Inside the exhaust silencer of a Roots vacuum pump, two identical partitions are to break up the gas pulses, which come about 290 times a second on 50 Hz.

- Datum: one end of the silencer's tube, which is 260 mm long with a 73.2 mm bore. The partitions stand square to its axis at 93 and 153 mm.
- Gas enters through the tube's side at 235 mm and leaves through a 22.4 mm bore at 43 mm.
- Each partition must pass more freely than that outlet. The greatest flow is about 1,200 L/min, on 60 Hz, at about room pressure.
- They stay in place for the silencer's life, without rattling.
- Hot air, nitrogen and water vapour, with some condensate after a stop.
- 3,000 a year.

Two perforated discs part the tube into three chambers. Gas has to squeeze through the holes and spread out again twice, which takes energy out of the pulses.

Each disc has eight 10 mm holes, together 628 mm². The outlet's 22.4 mm bore has 394 mm², so the partition is not the bottleneck. At 1,200 L/min the gas passes the holes at 0.020 m³/s / 628 mm² = 32 m/s.

The holes lie on a 52 mm circle. This leaves 9.9 mm of metal between neighbours and a closed rim 5.2 mm wide, where the disc is welded to the tube so that it can't rattle. The middle, 42 mm across, stays solid and blocks the straight way along the axis.

Sheet of 2 mm in 304 withstands the condensate and welds to a stainless tube. Outline and holes are laser-cut in one go. The outline is 72.4 mm across. At the bore's nominal 73.2 mm it would have no play: a tube whose bore is a few tenths small, or has a raised seam inside, wouldn't let the disc in to its place. The smaller outline leaves a gap of 0.4 mm all round, which the weld bridges.

CAD program (build123d, mm):

```python
"""Silencer baffle."""

import math
from build123d import *

Z = Vector(0, 0, 1)
ORIGIN = (0, 0, 0)
CUT = Mode.SUBTRACT
DISC_T = 2
SILENCER_D = 76.2
SILENCER_WALL = 1.5
BAFFLE_PLAY = 0.4  # all round, so that the disc slides into the tube; the weld bridges it


def facing(at, way=Z, across=None):
    """The place at a point, with its z along a way."""
    return Location(Plane(origin=at, x_dir=across, z_dir=way))


def circle_of(d, count, start=45, centre=(0, 0)):
    turns = [math.radians(start + 360 * i / count) for i in range(count)]
    return [(centre[0] + d / 2 * math.cos(a), centre[1] + d / 2 * math.sin(a)) for a in turns]


def rod(d, length, places=(ORIGIN,), way=Z, mode=Mode.ADD):
    with Locations(*[facing(p, way) for p in places]):
        Cylinder(d / 2, length, align=(Align.CENTER, Align.CENTER, Align.MIN), mode=mode)


def drill(d, depth, places=(ORIGIN,), way=Z):
    rod(d, depth, places, way, CUT)


with BuildPart() as baffle:
    rod(SILENCER_D - 2 * (SILENCER_WALL + BAFFLE_PLAY), DISC_T)
    drill(10, DISC_T, circle_of(52, 8, 0))

result = baffle.part
```
